- Body of an operator console that sticks out sideways from a machine's pillar, like a short arm.
- It joins two upright end plates, 146 deep and 174 high, whose facing surfaces are 350 apart. One is fixed to the pillar; the other carries a handle.
- The open front takes a panel computer of 2.8 kg with a face 174 high. Its body behind the face is 265 long, 144 high and 70 deep, and its leads need at least 50 more behind it.
- The panel must come out from the front for service. Four M5 screws hold it, in tapped bars 20 square that the end plates carry just behind its face.
- People lean on the outer end: 300 N downwards.
- Indoor use, some dust; visible from all sides.
- Quantity: 60 a year.

The panel closes the front and the end plates close the ends, so three walls are left: back, top and bottom. One blank with two bends makes all three, with no seam on the visible faces.

I fold it from 2 mm DC01, 350 long, 174 high and 146 deep outside. Inside it is 170 high, which leaves 13 mm above and below the computer's body. Behind the body 74 mm remain for leads.

Leaning gives 300 x 0.35 = 105 N m at the pillar. The top and bottom walls lie far apart and take it as flanges, at about 2 MPa. So 2 mm is chosen for stiff, flat faces and easy welding to the end plates, not for strength. An open channel twists easily, but here the end plates and the screwed-in panel close it.

CAD program (FreeCAD, mm):

```python
"""Console case, lying on its back: x runs along the arm, y is up in use, and the open front faces +z."""

import FreeCAD as App
import Part
from FreeCAD import Vector

WALL = 3
THIN = 2
CONSOLE_W = 146
CONSOLE_H = 174
CONSOLE_L = 356


def block(x0, x1, y0, y1, z0, z1, r):
    """A block with its two lower edges along x rounded."""
    box = Part.makeBox(x1 - x0, y1 - y0, z1 - z0, Vector(x0, y0, z0))
    edges = [e for e in box.Edges
             if abs(e.CenterOfMass.z - z0) < 0.01 and abs(e.CenterOfMass.x - (x0 + x1) / 2) < 0.01]
    return box.makeFillet(r, edges)


def folded_u(length, width, t, height, r=None):
    """A strip along x, with a flange on each long edge; width is measured outside."""
    r = r or t
    x, y = length / 2, width / 2
    outer = block(-x, x, -y, y, 0, height, r + t)
    inner = block(-x, x, -y + t, y - t, t, height, r)
    return outer.cut(inner)


piece = folded_u(CONSOLE_L - 2 * WALL, CONSOLE_H, THIN, CONSOLE_W)

result = piece
Part.show(result)
```
